A housing for the position switches on a valve's air cylinder. x runs out from the cylinder's end face; y and z start at its axis, z up.

- End face: M3 threads at y 11 and 35, z 0.
- A 6 mm rod at y 23, z 0 ends at x 42.5 shut and 56.5 open. Its last 16 mm are only 3 mm thick, and this tip must show. Its 12 mm cam sweeps x 13.5 to 35.5.
- Two switches, 6.4 mm thick, centred on z 0. Their 2.2 mm screws stand at (17.1, 42.3), (26.6, 42.3), (21.8, 3.2) and (31.3, 3.2). Each has a wire pair in a 2.7 mm sleeve, to be held off the cam.
- From below: a socket at (21.5, 23), 16 mm across, with M2.5 screws 32 mm apart in x; and an M12 × 1.5 cable gland at (9.5, 51) with 8 mm of thread.
- Screw heads end at y −12.5.
- Access from above through a removable lid.
- 24 V, up to 80 °C; 500 a year.

Posts, wire holders and bosses all stand on one floor, which suits a moulding that opens upward. PBT-GF30 V0 insulates, stands 80 °C and resists flame. At 500 a year a simple tool costs less per box than milling.

The box is 43 by 77 mm and 27.5 mm deep, with 2.2 mm walls and 1° of draft. The face on the cylinder has no draft, so that it sits flat; a side core forms it with its three holes. The sight hole and the gland's thread are cut afterwards, which saves a second slide and an unscrewing core.

Four 5 mm posts lift the switches to the cam's height. Two forks with 2.4 mm slots pinch the 2.7 mm sleeves, and open upward like everything else.

The corners are cut off by 12 mm. The lid's screw inserts sit in a 4 mm rim out there, clear of the wiring. Round the gland, a boss and a small outer pad make up the 8 mm of thread that a 2.2 mm floor cannot give.

The model, in build123d:

```python
"""Switch box."""

from build123d import *

STROKE = 14
M3_CLEAR = 3.4
ROD_D = 6
ROD_Y = 23
SIGHT_D = 4.5
BOX_L, BOX_W, BOX_Y, BOX_LOW, BOX_RIM, BOX_CORNER = 43, 77, 29, -19, 8.5, 12
EAR_T = 4
EAR_R = 4.2
DRAFT = 1
SOCKET_PITCH = 32
GLAND_AT = (9.5, 51)
GLAND_PAD = 0.5
WALL = 2.2
SOCKET_HOLE_D = 16.4
GLAND_BOSS = 7.5
BOX_SCREWS = (ROD_Y - 12, ROD_Y + 12)
SEAT_HOLES = [(ROD_Y, ROD_D + 1), *[(y, M3_CLEAR) for y in BOX_SCREWS]]
CAM_AT = 17.5
CAM_D = 12
CAM_LAND = 4
CLOSED_CONTACT = 45
OPEN_CONTACT = 25
SWITCH_T = 6.4
SWITCH_PITCH = 9.5
ROLLER = (8, 11.6)
ROLLER_D = 4.8
FORK_AT, FORK_W, FORK_T, FORK_H, FORK_SLOT, FORK_SEAT, FORK_MOUTH = (-12, 6), 7, 1.6, 7, 2.4, -14, 0.8


def beside_cam(angle):
    """A switch's place when its roller, pressed, meets the end of the cam's land at this angle."""
    roller = Vector(CAM_LAND / 2, -CAM_D / 2) + Vector(0, -ROLLER_D / 2).rotate(Axis.Z, angle)
    return Pos(roller - Vector(ROLLER))


LID_PLACES = [(x, BOX_Y + side * (BOX_W / 2 - EAR_R)) for x in (EAR_R, BOX_L - EAR_R) for side in (-1, 1)]
SWITCHES = [Pos(CAM_AT, ROD_Y) * Rot(0, 0, 180) * beside_cam(CLOSED_CONTACT), Pos(CAM_AT + STROKE, ROD_Y) * beside_cam(OPEN_CONTACT)]
POST_PLACES = [tuple((switch * Pos(side * SWITCH_PITCH / 2, 0)).position)[:2] for switch in SWITCHES for side in (-1, 1)]
SOCKET_PLACES = [(BOX_L / 2 + side * SOCKET_PITCH / 2, ROD_Y) for side in (-1, 1)]
CUT = Mode.SUBTRACT


def rounds(d, start, end, places=((0, 0),), plane=Plane.XY, mode=Mode.ADD, taper=0):
    """A round boss at each place, from start to end along the plane's normal."""
    with BuildSketch(plane.offset(start)) as circles:
        with Locations(*places):
            Circle(d / 2)
    extrude(circles.sketch, end - start, mode=mode, taper=taper)


def holes(d, start, end, places=((0, 0),), plane=Plane.XY):
    rounds(d, start, end, places, plane, CUT)


def block(xs, ys, zs, corner=0, mode=Mode.ADD, taper=0):
    """A block between two values of x, y and z, its upright corners rounded."""
    with BuildSketch(Plane.XY.offset(zs[0])) as plan:
        with Locations((sum(xs) / 2, sum(ys) / 2)):
            Rectangle(abs(xs[1] - xs[0]), abs(ys[1] - ys[0]))
        if corner:
            fillet(plan.vertices(), corner)
    extrude(plan.sketch, zs[1] - zs[0], mode=mode, taper=taper)


def span(width, middle=0):
    return middle - width / 2, middle + width / 2


def box_plan(inset):
    """The box's eight-sided outline at its rim."""
    with BuildSketch(Plane.XY.offset(BOX_RIM)) as plan:
        with Locations((BOX_L / 2, BOX_Y)):
            Rectangle(BOX_L - 2 * inset, BOX_W - 2 * inset)
        chamfer(plan.vertices(), BOX_CORNER - 0.6 * inset)
    return plan.sketch


def make_box_outside():
    """x = 0 lies on the cylinder's end face and has no draft; y and z count from the cylinder's axis."""
    with BuildPart() as outside:
        extrude(box_plan(0), BOX_LOW - BOX_RIM, taper=DRAFT)
        fillet(outside.edges().group_by(Axis.Z)[0].filter_by(lambda e: e.center().X > 1), 0.6)
        block((0, BOX_L), span(BOX_W, BOX_Y), (BOX_RIM, BOX_RIM - EAR_T), EAR_R, taper=DRAFT)
        with BuildSketch(Plane.YZ):
            with Locations((BOX_Y, (BOX_LOW + BOX_RIM) / 2)):
                Trapezoid(BOX_W - 2 * BOX_CORNER, BOX_RIM - BOX_LOW, 90 - DRAFT, rotation=180)
        extrude(amount=1)
        rounds(17, BOX_LOW, BOX_LOW - GLAND_PAD, [GLAND_AT])
    return outside.part


def make_lead_fork():
    # Stands on the box's floor and pinches the sleeve of a switch's leads by 0.3, which keeps them away from cam and lever
    floor = BOX_LOW + WALL
    with BuildPart() as fork:
        block(span(FORK_W), span(FORK_T), (floor, floor + FORK_H), 0.5, taper=DRAFT)
        block(span(FORK_SLOT), span(FORK_W), (FORK_SEAT, floor + FORK_H), mode=CUT, taper=-DRAFT / 2)
        holes(FORK_SLOT, *span(FORK_W), [(0, FORK_SEAT)], Plane.XZ)
        chamfer(fork.edges().filter_by(Axis.Y).sort_by_distance((0, 0, floor + FORK_H))[:2], FORK_MOUTH)
    return fork.part


drilled = True

floor = BOX_LOW + WALL
with BuildPart() as box:
    add(make_box_outside())
    room = extrude(box_plan(WALL), floor - BOX_RIM, taper=DRAFT, mode=Mode.PRIVATE)
    add(room.fillet(0.7, room.edges().filter_by(lambda e: e.center().Z < 0)), mode=CUT)
    rounds(5, floor, -SWITCH_T / 2, POST_PLACES, taper=DRAFT)
    rounds(1.9, -SWITCH_T / 2, floor, POST_PLACES, mode=CUT, taper=DRAFT / 2)
    add([switch * Pos(*FORK_AT) * make_lead_fork() for switch in SWITCHES])
    rounds(16, floor, BOX_LOW + GLAND_BOSS, [GLAND_AT], taper=DRAFT)
    holes(10, BOX_LOW - GLAND_PAD, BOX_LOW + GLAND_BOSS, [GLAND_AT])
    holes(SOCKET_HOLE_D, BOX_LOW, floor, [(BOX_L / 2, ROD_Y)])
    holes(2.8, BOX_LOW, floor, SOCKET_PLACES)
    holes(4, BOX_RIM - EAR_T, BOX_RIM, LID_PLACES)
    for y, d in SEAT_HOLES:
        holes(d, 0, 2 * WALL, [(y, 0)], Plane.YZ)
    if drilled:
        holes(SIGHT_D, BOX_L - 2 * WALL, BOX_L, [(ROD_Y, 0)], Plane.YZ)
        holes(12, BOX_LOW - GLAND_PAD, BOX_LOW + GLAND_BOSS, [GLAND_AT])  # M12 x 1.5, EN 60423

result = box.part
```
